The first belt stage of a robot's tool drive needs its large wheel: 80 teeth, 3GT, for a 12 mm belt centred at z 0.5. Here z = 0 is the top of a fixed bearing barrel, 34 across, round which the wheel has to fit. The barrel's mounting flange has its top at z −7. The wheel is carried by a shaft with a 16 mm pilot from z 0 to 4, under a flange 50 across that runs from z 4 to 7 and has four M3 threads on a 42 circle. M3 × 6 cap screws come from below. Another belt runs over the wheel from z 8.75. Torque reaches 5.1 N m in both directions, at up to 1,042 rpm. Dry, indoors, 500 a year.

Setting the belt round the top of the barrel keeps its pull close to the upper bearing, so the wheel becomes a bell over the barrel. It is turned from 6061-T6, and the 80 grooves are milled; the tip diameter is 75.6.

The web is 3 mm thick and starts 1 mm above the barrel. With the shaft's 3 mm flange it makes up the full length of an M3 × 6 screw. The screw heads turn 1.25 mm outside the barrel.

Below the web the bell is bored 62, which leaves 5.6 mm of rim under the tooth roots. Above it, a 51 mm recess takes the shaft's flange, so the wheel ends flush at z 7, clear of the belt overhead. The face is 13 wide for the 12 mm belt and clears the mounting flange by 1 mm.

The model, in build123d:

```python
"""Idler pulley. The top of the bearing barrel, z = 0 in the brief, lies at z = 19 here."""

import math
from collections import namedtuple
from types import SimpleNamespace
from build123d import *

UP = (0, 0, 1)
DOWN = (0, 0, -1)
PITCH = {3: 0.5, 4: 0.7, 5: 0.8, 6: 1, 8: 1.25, 10: 1.5, 16: 2}  # ISO metric coarse
CLEAR = {3: 3.4, 4: 4.5, 5: 5.5, 6: 6.6, 8: 9, 10: 11}  # ISO 273 medium
LEAD_IN = 0.5
Holes = namedtuple("Holes", "kind d depth at way")


def circle_of(pcd, count, z, start=0, centre=(0, 0)):
    turns = [math.radians(start + 360 * k / count) for k in range(count)]
    return [(centre[0] + pcd / 2 * math.cos(t), centre[1] + pcd / 2 * math.sin(t), z) for t in turns]


def drilled_depth(holes):
    """How deep the full diameter of the drill goes."""
    return holes.depth + {"blind": 2 * PITCH.get(holes.d, 0), "ream": 1}.get(holes.kind, 0)


TOOTH_3 = SimpleNamespace(pitch=3, back=0.9, land=0.38, root=0.87, depth=1.17, tip=0.25, form=[(0.3, 1.07), (0.63, 0.83), (0.82, 0.47), (0.91, 0)])
GROOVE_FLANK = 8
MOTOR_BELT = SimpleNamespace(tooth=TOOTH_3, teeth=130, width=12, small=20, large=80, z=19.5)  # good for 240 N; peak and brake pull 134


def pitch_radius(tooth, count):
    return tooth.pitch * count / (2 * math.pi)


def tip_radius(tooth, count):
    return round(pitch_radius(tooth, count) - tooth.land, 2)


BELL_Z, BELL_WEB, BELL_BORE, BELL_PCD, BELL_PILOT = (13, 26), (20, 23), 62, 42, 16
PINION_FLANGE = 50


class Drilled(BasePartObject):
    """A set of holes, cut from the part that is being built; mouth is a chamfer on their edges."""

    def __init__(self, holes, mouth=0):
        down = lambda d, depth, top=0.0: Solid.make_cylinder(d / 2, depth + top, Plane((0, 0, -depth)))
        hole = down(holes.d, holes.depth + (1 if holes.kind in ("drill", "tap", "bore") else 0), LEAD_IN)
        mouth = LEAD_IN if holes.kind in ("bore", "seat") else mouth
        if mouth:
            hole = hole.fuse(cone((0, 0), holes.d / 2, holes.d / 2 + mouth + LEAD_IN, -mouth, LEAD_IN))
        if holes.kind in ("blind", "ream"):
            hole = hole.fuse(down(holes.d - PITCH[holes.d] if holes.kind == "blind" else holes.d - 0.2, drilled_depth(holes)))
        super().__init__(Part([Plane(p, z_dir=holes.way).location * hole for p in holes.at]), mode=Mode.SUBTRACT)


def lathe_section(points):
    """The half section of a round piece from its corners (radius, z)."""
    return Face(Wire.make_polygon([(r, 0, z) for r, z in points]))


def steps(*rows, edge=LEAD_IN, inside=False):
    """The outline of stepped diameters, rows (d, from, to) with z rising; the corners that stand out get a chamfer."""
    way, points = (1 if inside else -1), []
    for k, (d, low, high) in enumerate(rows):
        for z, other, along in ((low, rows[k - 1] if k else None, 1), (high, rows[k + 1] if k + 1 < len(rows) else None, -1)):
            proud = other is None or way * (other[0] - d) > 2 * edge
            points += [(d / 2 + way * edge, z), (d / 2, z + along * edge)][::along] if proud and edge else [(d / 2, z)]
    return points


def turned(outside, inside=None):
    return lathe_section(outside + (inside[::-1] if inside else [(0, outside[-1][1]), (0, outside[0][1])]))


def cone(at, r_low, r_high, low, high):
    return Solid.make_cone(r_low, r_high, high - low, Plane((at[0], at[1], low)))


def make_round(outline, holes=()):
    with BuildPart() as piece:
        revolve(turned(*outline), Axis.Z)
        for each in holes:
            Drilled(each)
    return piece.part


def groove_side(tooth, count, inset=0):
    """One side of a groove that lies along +x: the centres of its root and its tip, and where root, flank and tip end."""
    rim, along = tip_radius(tooth, count), Vector(1, 0).rotate(Axis.Z, GROOVE_FLANK)
    across, root = along.rotate(Axis.Z, 90), Vector(rim - tooth.depth + tooth.root, 0)
    start = root + across * (tooth.root + tooth.tip)
    tip = start + along * (math.sqrt(start.dot(along) ** 2 - start.length**2 + (rim - tooth.tip) ** 2) - start.dot(along))
    return root, tip, [root + across * (tooth.root - inset), tip - across * (tooth.tip + inset), tip.normalized() * (rim + inset)]


def grooves(tooth, count, low, high, start=90):
    root, tip, (foot, head, edge) = groove_side(tooth, count)
    other, out = lambda p: Vector(p.X, -p.Y), Vector(1, 0)
    crest = tip + ((head + edge) / 2 - tip).normalized() * tooth.tip
    side = [Edge.make_line(foot, head), Edge.make_three_point_arc(head, crest, edge), Edge.make_line(edge, edge + out)]
    section = Face(Wire([Edge.make_three_point_arc(other(foot), root - out * tooth.root, foot), *side, Edge.make_line(edge + out, other(edge + out)), *[e.mirror(Plane.XZ) for e in side[::-1]]]))
    with BuildPart() as tools:
        with BuildSketch(Plane.XY.offset(low)):
            with PolarLocations(0, count, start):
                add(section)
        extrude(amount=high - low, dir=UP)
    return tools.part


IDLER_PULLEY = SimpleNamespace(
    outline=(steps((2 * tip_radius(TOOTH_3, MOTOR_BELT.large), *BELL_Z), edge=0.3),
             steps((BELL_BORE, BELL_Z[0], BELL_WEB[0]), (BELL_PILOT, *BELL_WEB), (PINION_FLANGE + 1, BELL_WEB[1], BELL_Z[1]), edge=0.3, inside=True)),
    holes=[Holes("drill", CLEAR[3], BELL_WEB[1] - BELL_WEB[0], circle_of(BELL_PCD, 4, BELL_WEB[0], 45), DOWN)], teeth=(TOOTH_3, MOTOR_BELT.large, *BELL_Z))
wheel = IDLER_PULLEY

with BuildPart() as pulley:
    add(make_round(wheel.outline, wheel.holes))
    add(grooves(*wheel.teeth), mode=Mode.SUBTRACT)

result = pulley.part
```
